- Folding propeller blades should not flap loose on the ground or in the van. This part presses each blade between low-friction washers, so that it turns by hand yet stays put.
- It lies round a pivot bush of 7.94 mm diameter.
- Below it is a PTFE washer, 22 mm outside and 8.2 inside; above it a flat metal cap.
- The bush holds cap and washer 1.6 mm apart, whatever the screw's torque.
- It must take up small differences in blade thickness.
- The blade swings about 90° each way when stowed; in flight it hardly moves.
- Outdoors, from frost to a hot roof.
- 1,920 a year.

The gap is fixed at 1.6 mm, so the pressure has to come from a material that gives. A 2 mm silicone ring is squeezed by 0.4 mm, a fifth of its thickness. It still presses if a blade root is a little thin. Silicone keeps its spring in frost and heat.

The ring copies the washer, 22 mm outside and 8.2 inside. It spreads its force over the washer's whole face, about 327 mm², and when free clears the bush by 0.13 mm all round, so that it drops on easily. Squeezed, the rubber bulges and closes that gap; this does no harm, as the bush is clamped under the cap and doesn't turn. Rubber grips better than PTFE slides, so the pad stays still and the blade turns on the washers.

It is flat, so a steel-rule die cuts it from sheet, with no mould.

CAD program (CadQuery, mm):

```python
"""Blade pad."""

import cadquery as cq

BLADE_BUSH_D = 8
BLADE_WASHER_D = 22
BLADE_PAD = 2

BLADE_WASHER_BORE = BLADE_BUSH_D + 0.2


def make_blade_pad():
    """Presses the blade between its washers, while the screw pulls the cap tight on the bush."""
    return (
        cq.Workplane("XY")
        .circle(BLADE_WASHER_D / 2)
        .circle(BLADE_WASHER_BORE / 2)
        .extrude(BLADE_PAD)
    )


result = make_blade_pad()
```
